We need the first reduction gear after a small solar motor, 30,000 a year. It spins at about 1,600 rpm on a fixed 1.5 mm steel pin, dry, and must be quiet. It passes on 0.8 mN·m, and about 2 mN·m at starting.

Heights are from the fixed stop under it; another stop lies 5.3 mm above.

- Driver: an acetal pinion, 9 teeth, module 0.5, 20°, shifted +0.3, centre 9.0 mm away, from -0.1 to 2.5 mm.
- Driven: an acetal wheel, 27 teeth, same module, shifted -0.3, on another axis 9.0 mm away, from 2.6 to 4.6 mm.
- On that second axis a fixed post, 3.65 mm across, stands up to 2.5 mm.

The centre distances settle the teeth. With 9 teeth driving at 9.0 mm and module 0.5, the wheel has 27. The same sum gives 9 teeth for the pinion above it. Shifts of -0.3 and +0.3 match the mates, and the outward shift thickens the small pinion's roots.

The wheel is 14.1 mm over its tips, which clears the post by about 0.1 mm. Its face is 2 mm wide, so it stays under the driven wheel. The pinion runs the full 5 mm height, leaving 0.3 mm of end play.

Both mates are acetal, and acetal running on itself tends to wear and squeak, so this gear is nylon. Tooth force at starting is only 2 / 2.25 = 0.9 N.

The bore is 1.6 mm, with 1.0 mm of wall left under the pinion's roots. The gate sits in a well 0.6 mm deep in the back face, 3 mm from the axis.

The part in build123d (millimetres):

```python
"""First cluster."""

from functools import cache
from math import acos, cos, pi, radians, sin, tan
from build123d import *

GATE_WELL, GATE_WELL_DEPTH = 1.8, 0.6  # keeps a gate's stub below a running face
PLAY = 0.1  # how much wider the bore is than its pin
PRESSURE_ANGLE = 20
FINE_MODULE, FINE_SHIFT, FINE_BACKLASH, FINE_FACE = 0.5, 0.3, 0.06, 2  # each of this gear's two meshes is 3 to 1
PINION_TEETH = 9
CLUSTER_TEETH = 27
GEAR_PIN = 1.5
CLUSTER_HIGH = 5
CLUSTER_GATE_R = 3


def polar(r, angle):
    return r * cos(angle), r * sin(angle)


def gate_well():
    return Solid.make_cylinder(GATE_WELL / 2, GATE_WELL_DEPTH)


def flank(teeth, module, r, shift=0.0, backlash=0.0):
    """Half the angle that an involute tooth covers at radius r."""
    alpha, pitch_r = radians(PRESSURE_ANGLE), teeth * module / 2
    here = acos(min(pitch_r * cos(alpha) / r, 1))
    thickness = module * (pi / 2 + 2 * shift * tan(alpha)) - backlash
    return thickness / (2 * pitch_r) + tan(alpha) - alpha - tan(here) + here


@cache
def fine_teeth(teeth):
    """The outline of a gearbox gear; pinions are shifted out and wheels in."""
    shift = FINE_SHIFT if teeth == PINION_TEETH else -FINE_SHIFT
    pitch_r = teeth * FINE_MODULE / 2
    root, tip = pitch_r + (shift - 1.2) * FINE_MODULE, pitch_r + (shift + 0.9) * FINE_MODULE
    start = max(pitch_r * cos(radians(PRESSURE_ANGLE)), root + 0.1)
    side = [polar(r, flank(teeth, FINE_MODULE, r, shift, FINE_BACKLASH)) for r in (start, (start + tip) / 2, tip)]
    with BuildSketch() as tooth:
        with BuildLine():
            ThreePointArc(*side)
            Polyline(side[0], (root - 0.3, side[0][1]), (root - 0.3, 0))
            Line(side[2], (side[2][0], 0))
            mirror(about=Plane.XZ)
        make_face()
    with BuildSketch() as outline:
        Circle(root)
        with PolarLocations(0, teeth):
            add(tooth.sketch)
    return outline.sketch


@cache
def cluster():
    with BuildPart() as part:
        extrude(fine_teeth(CLUSTER_TEETH), FINE_FACE)
        extrude(fine_teeth(PINION_TEETH), CLUSTER_HIGH)
        Cylinder((GEAR_PIN + PLAY) / 2, 2 * CLUSTER_HIGH, mode=Mode.SUBTRACT)
        with Locations((CLUSTER_GATE_R, 0)):
            add(gate_well(), mode=Mode.SUBTRACT)
    return part.part


result = cluster()
```
